The control board in a battery switch box measures up to 1402 V and must be carried behind the box's earthed steel front, 2 mm thick, with at least 11 mm to it through air and 20 mm along any surface. From the middle of the box's underside and the front's outer face, the board (270 x 88 x 1.6 mm) stands 124 to 212 mm up with its near face 14 mm in; its sockets face openings centred 184 mm up, 56.2 x 13.6 mm at -104 and -46 mm and 28.2 x 13.6 mm at 3, 47 and 107 mm. Inner plugs need access at the board's lower edge, 40 mm wide at -32 mm and 11 mm wide at -124, -100, -62, 20, 62 and 126 mm; other fittings leave 140 mm to each side and 120 to 220 mm in height, and 400 boxes are built a year.

Any metal screw between board and front would bridge the insulation, so this carrier holds both with plastic snaps. It is moulded in flame-retardant PC-ABS.

A 2 mm web lies against the front, and a 10 mm rim behind it keeps the board 12 mm from the steel. Six clips, 8 mm wide, hold the board on the rim. The rim is open in six places where the inner plugs enter.

Along a clip, only 12 mm of surface lie between the board's edge and the steel, 8 mm short of the 20 mm needed. So the board's designer is asked to keep its copper at battery voltage at least 8 mm away from clips and rim.

At the plugs for the shunt and the battery voltage, at 62 and 126 mm, openings of 11 mm would leave no room for this: the rim would begin right beside them, and a clip at 112 mm, below the upper one, would end 4.5 mm from the latter. So their two openings in the rim are 27 mm wide, the latter reaches round the board's corner to 137.5 mm up, and the clip on the lower edge stands at 94 mm.

The rim is also open for 12 mm at each clip. Between the clip at -112 mm on the lower edge and the plugs at -124 and -100 mm, separate openings would leave two slivers of rim 10 mm high, 0.5 mm wide at the root and 0.15 mm at the top, which can't be moulded. So these three share one opening, 35 mm wide, from -129.5 to -94.5 mm.

Five shrouds surround the sockets and pass through the front's openings. Over their barbs they measure 14.7 mm against 13.6 mm, so each long wall catches by 0.55 mm. Slits 1.5 mm wide beside these walls let them spring in.

For 400 a year the mould must stay simple. Windows in the web let it form the clips' barbs without slides, and 1° of draft lets rim and shrouds release.

CAD program (CadQuery, mm):

```python
"""Cluster housing."""

import math

import cadquery as cq


def pair(apart, middle=0):
    return (middle - apart / 2, middle + apart / 2)


def row(count, pitch, middle=0):
    return [middle + (k - (count - 1) / 2) * pitch for k in range(count)]


def span(ends):
    return ends[1] - ends[0]


def mid(ends):
    return (ends[0] + ends[1]) / 2


CASE_T = 2
PORT_W = 55
SHORT_PORT_W = 27
PORT_H = 13
PORT_D = 14
BOARD_T = 1.6
HOUSING_T, HOUSING_RIM, HOUSING_BRIM, SHROUD_T, SHROUD_H, SHROUD_BARB, SHROUD_SLIT = 2, 1.5, 2.5, 1.2, 2.5, 0.85, 1.5
COAT_ROOM = 0.3
CLIP_W, CLIP_BARB, CLIP_WINDOW, CLIP_ROOT, CLIP_PLAY = 8, 0.8, 3.5, 0.5, 0.15
ROOT_R = 0.6  # at the roots of moulded ribs and walls
DRAFT = 1
BOX_PORT_Z, BOX_PORT_X, BOX_SHORT_PORT_X = 184, (-104, -46), (3, 47, 107)
BOX_PORTS = [(x, BOX_PORT_Z, w) for xs, w in ((BOX_PORT_X, PORT_W), (BOX_SHORT_PORT_X, SHORT_PORT_W)) for x in xs]
CLUSTER_BOARD_W, CLUSTER_BOARD_Z = 270, (124, 212)
CLUSTER_BOARD_R = 2
LIVE_GAP = 8  # along the board, from its copper at battery voltage to clips and rim
LOWER_CLIP_X, UPPER_CLIP_X = (-112, 94), pair(224)  # the lower right clip stands clear of the plugs at battery voltage
CLUSTER_CLIPS = [*((x, z, turn) for xs, z, turn in zip((LOWER_CLIP_X, UPPER_CLIP_X), CLUSTER_BOARD_Z, (-90, 90)) for x in xs), *zip(pair(CLUSTER_BOARD_W), (165, 165), (180, 0))]
BUTTON_HEADER, LAMP_HEADERS, COIL_HEADERS, HALL_HEADER, SHUNT_HEADER, VOLTS_HEADER = -100, (-124, -62), row(3, 14, -32), 20, 62, 126  # on its lower edge


def rectangle(w, h, r=0):
    outline = cq.Sketch().rect(w, h)
    return outline.vertices().fillet(r) if r else outline


def drafted(origin, w, h, depth, taper, r=0):
    """A block from a w by h rectangle at the origin to depth along z; it narrows there if taper > 0."""
    inset = abs(depth) * math.tan(math.radians(taper))
    end = rectangle(w - 2 * inset, h - 2 * inset, r - inset if r else 0)
    return (
        cq.Workplane("XY", origin=origin)
        .placeSketch(rectangle(w, h, r), end.moved(cq.Location((0, 0, depth))))
        .loft(ruled=True)
    )


def clip_room(reach, deepest):
    """The drafted room of a clip and its window, from the web's front."""
    return drafted(((reach - CLIP_WINDOW) / 2, 0, -CASE_T), CLIP_WINDOW + reach, CLIP_W, deepest + CASE_T, DRAFT)


def placed(body, x, y, turn):
    return body.rotate((0, 0, 0), (0, 0, 1), turn).translate((x, y, 0))


def board_housing(board_w, board_z, board_r, ports, clips, plugs):
    """Insulates a board from a drawer's front (z = 0 to -2) and carries it. Its shrouds, round the board's ports, snap into the front; its clips hold the board on its rim.
    ports: x, y and width of each; plugs: where the rim is open for an inner plug, and how wide."""
    floor, back = -CASE_T - HOUSING_T, -PORT_D - BOARD_T - CLIP_PLAY
    tip = back - 2.5
    board_h = span(board_z)
    centre = (0, mid(board_z), floor)

    flanks, window = clip_room(CLIP_WINDOW, tip), clip_room(CLIP_ROOT + CLIP_PLAY, back)
    clip = (
        cq.Workplane("XZ")
        .polyline([(CLIP_ROOT, -CASE_T), (CLIP_PLAY, back), (-CLIP_BARB, back), (-CLIP_BARB, back - 0.5), (0.5, tip), (1.5, tip), (2.2, -CASE_T)])
        .close()
        .extrude(CLIP_W, both=True)
        .intersect(flanks)
    )

    rim = drafted(centre, board_w, board_h, -PORT_D - floor, DRAFT, board_r)
    room = drafted(centre, board_w - 2 * HOUSING_RIM, board_h - 2 * HOUSING_RIM, -PORT_D - floor, -DRAFT, board_r - HOUSING_RIM)
    brim = (
        cq.Workplane("XY", origin=centre)
        .placeSketch(rectangle(board_w + 2 * HOUSING_BRIM, board_h + 2 * HOUSING_BRIM, board_r + HOUSING_BRIM))
        .extrude(HOUSING_T)
    )
    housing = rim.cut(room).union(brim)

    # the hollow corners where the rim rises from the web
    housing = housing.edges(
        cq.selectors.BoxSelector(
            (-board_w / 2 - 1, board_z[0] - 1, floor - 0.1),
            (board_w / 2 + 1, board_z[1] + 1, floor + 0.1),
            boundingbox=True,
        )
    ).fillet(ROOT_R)

    for x, y, w in [*plugs, *((x, y, CLIP_W + 4) for x, y, _ in clips)]:
        housing = housing.cut(drafted((x, y, floor), w, w, -PORT_D, -DRAFT))

    for place in clips:
        housing = housing.cut(placed(window, *place))
    for place in clips:
        housing = housing.union(placed(clip, *place))

    for x, y, w in ports:
        shroud = cq.Workplane("XY", origin=(x, y, -CASE_T)).rect(w, PORT_H).extrude(CASE_T + SHROUD_H, taper=DRAFT)
        half = [(PORT_H / 2 + SHROUD_BARB, COAT_ROOM), (PORT_H / 2 + SHROUD_BARB, COAT_ROOM + 0.5), (PORT_H / 2 - 0.2, SHROUD_H)]
        barbs = (
            cq.Workplane("YZ", origin=(x, y, 0))
            .polyline([*half, *((-v, z) for v, z in reversed(half))])
            .close()
            .extrude(w / 8, both=True)
        )
        opening = drafted((x, y, floor), w - 2 * SHROUD_T, PORT_H - 2 * SHROUD_T, SHROUD_H - floor, -DRAFT)
        slits = (
            cq.Workplane("XY", origin=(x, y, floor))
            .pushPoints([(0, v) for v in pair(PORT_H + SHROUD_SLIT)])
            .rect(w - 6, SHROUD_SLIT)
            .extrude(HOUSING_T)
        )  # the long walls spring in
        housing = housing.union(shroud).union(barbs).cut(opening).cut(slits)
    return housing


headers = [
    (mid(COIL_HEADERS[::2]), 40),
    (mid((LAMP_HEADERS[0], BUTTON_HEADER)), 35),  # one opening for two plugs and the clip between them
    *((x, 11) for x in (LAMP_HEADERS[1], HALL_HEADER)),
    *((x, 11 + 2 * LIVE_GAP) for x in (SHUNT_HEADER, VOLTS_HEADER)),  # these plugs are at battery voltage
]

result = board_housing(
    CLUSTER_BOARD_W,
    CLUSTER_BOARD_Z,
    CLUSTER_BOARD_R,
    BOX_PORTS,
    CLUSTER_CLIPS,
    [(x, CLUSTER_BOARD_Z[0], w) for x, w in headers],
)
```
